Operators set the oil level in our EDM tank with a sliding gate. This part is the wall that the gate slides on. Datum: tank's front left lower corner; x right, y back, z up.

- **Place:** between tank walls at x 3 and 226, on the floor at z 3, with its back face at y 558. These edges are welded.
- **Gate:** plate 80 wide and 215 high, against the back face, centred on x 170. Its top edge, the weir's crest, moves from z 218 to 378. Its 10 mm rod rises at y 567.
- **Guides:** two strips welded to the back face, 34 to 50 mm from the gate's centre, z 3 to 378.
- **Lid:** underside z 407; two M5 screws at x 29.5 and 199.5, y 544.

Oil comes from the back and falls over the crest to the front, up to 80 l/min. A separate overflow at z 380 helps when the crest is high. Oil may stand at z 380 behind while the front is empty. Its density is 840 kg/m³. Build rate: 120 a year.

The gate needs a flat face and a port that it covers at every height. Both come from one piece of 3 mm S235, laser cut and bent once.

- **Port:** 60 mm wide, so the 80 mm gate overlaps it by 10 mm on each side. It starts at z 200, 18 mm below the lowest crest, and ends at z 390, 12 mm above the highest.
- **Flow:** at 80 l/min the oil stands (0.00133 / (1.84 x 0.06))^(2/3) = 0.053 m over the crest. With the gate down, 172 mm is open above it; with the gate up, the overflow helps.
- **Top flange:** 22 mm wide, with the lid's two M5 threads. It turns to the front; turned to the back, it would block the gate's rod.
- **Strength:** at the floor the oil presses with 840 x 9.81 x 0.377 = 3.1 kPa. Across the 223 mm span that makes 3,100 x 0.223² / 8 = 19 N m per metre, or 13 MPa.

CAD program (FreeCAD, mm):

```python
"""Weir wall, drawn half a turn about z from its place in the tank.

Here x = 229 - tank x, from right to left, and y = 558 - tank y, from the
wall's back face to the front; z is the tank's.
"""

import FreeCAD as App
import Part
from FreeCAD import Vector


def both(half, middle=0):
    return middle - half, middle + half


TANK_T = 3
TANK_H = 410
PARTITION_X = 226
PORT_W = 60
WEIR_GATE_X = 170
LID_SCREW_XS = both(85, (PARTITION_X + TANK_T) / 2)


def fillet_along_x(shape, y, z, radius):
    """Round the straight edge along X at (y, z)."""
    edges = [
        e for e in shape.Edges
        if all(abs(v.Y - y) < 1e-4 and abs(v.Z - z) < 1e-4 for v in e.Vertexes)
    ]
    return shape.makeFillet(radius, edges)


port = (PARTITION_X + TANK_T - WEIR_GATE_X, 200, 390)

# Sheet with a lip along the top, bent with an inside radius of TANK_T
length = PARTITION_X - TANK_T
height = TANK_H - 2 * TANK_T
wall = Part.makeBox(length, 22, height, Vector(TANK_T, 0, TANK_T))
wall = wall.cut(Part.makeBox(length, 22 - TANK_T, height - TANK_T, Vector(TANK_T, TANK_T, TANK_T)))
wall = fillet_along_x(wall, 0, TANK_H - TANK_T, 2 * TANK_T)
wall = fillet_along_x(wall, TANK_T, TANK_H - 2 * TANK_T, TANK_T)

# Port with rounded corners
x, low, high = port
opening = Part.makeBox(PORT_W, TANK_T, high - low, Vector(x - PORT_W / 2, 0, low))
opening = opening.makeFillet(6, [e for e in opening.Edges if abs(e.Length - TANK_T) < 1e-4])

# Lid screw holes through the lip
screws = [
    Part.makeCylinder(5 / 2, 2 * TANK_T, Vector(screw_x, 14, TANK_H - 2 * TANK_T))
    for screw_x in LID_SCREW_XS
]

result = wall.cut([opening] + screws)
Part.show(result)
```
